- Joins a stranded aluminium conductor, 240 mm² and up to 20.5 mm across, to a copper palm. The conductor is crimped in on site.
- Datum: the joint with the palm, z = 0, cable toward -z.
- Palm: a round copper stub, 28 mm across, ends at z = 0.
- Room: a 42 mm bore all round. The cable's insulating adapter begins at z = -67.
- Current: 630 A continuous, 35 kA for 1 s. The conductor itself runs at 2.6 A/mm².
- No moisture may reach the joint between the two metals from the crimp.
- Quantity: 30,000 a year.

Aluminium against aluminium strands avoids corrosion in the crimp, and soft 1350 both conducts and crimps well. The change to copper is a friction weld. A solid slug is welded to the palm first, and only then turned and drilled, so the weld is made over the full 28 mm face.

The barrel is 63 mm long, which stops 4 mm short of the adapter. It is 32 mm outside with a 21.5 mm bore. That leaves 441 mm² of metal, or 630/441 = 1.4 A/mm², and 1 mm of play over the largest conductor.

The bore is 55 mm deep. About 4 mm of solid metal remains between the drill's point and the weld, which closes the joint to moisture. The first 4 mm matches the stub at 28 mm, then a short cone widens to the full diameter. The mouth has 1 mm chamfers inside and out, to lead the strands in. The barrel is tinned.

The model, in FreeCAD:

```python
"""Lug barrel. Its weld face is at z = 0."""

import FreeCAD as App
import Part
from FreeCAD import Vector

POINT = 0.36  # height of a 140 degree drill's point over its radius
STUB_D = 28
BARREL_D, BARREL_BORE, BARREL_L, BARREL_DEPTH, BARREL_NECK = 32, 21.5, 63, 55, 4


def revolved(axis, *corners):
    """The closed outline through corners (u, v), drawn in the XZ plane, turned about an axis."""
    points = [Vector(u, 0, v) for u, v in corners]
    outline = Part.Face(Part.makePolygon(points + points[:1]))
    return outline.revolve(Vector(0, 0, 0), axis, 360)


out, bore = BARREL_D / 2, BARREL_BORE / 2
floor = BARREL_DEPTH - BARREL_L

result = revolved(Vector(0, 0, 1), (0, 0), (STUB_D / 2, 0), (STUB_D / 2, -BARREL_NECK), (out, -2 * BARREL_NECK),
                  (out, 1 - BARREL_L), (out - 1, -BARREL_L), (bore + 1, -BARREL_L), (bore, 1 - BARREL_L),
                  (bore, floor), (0, floor + POINT * bore))
Part.show(result)
```
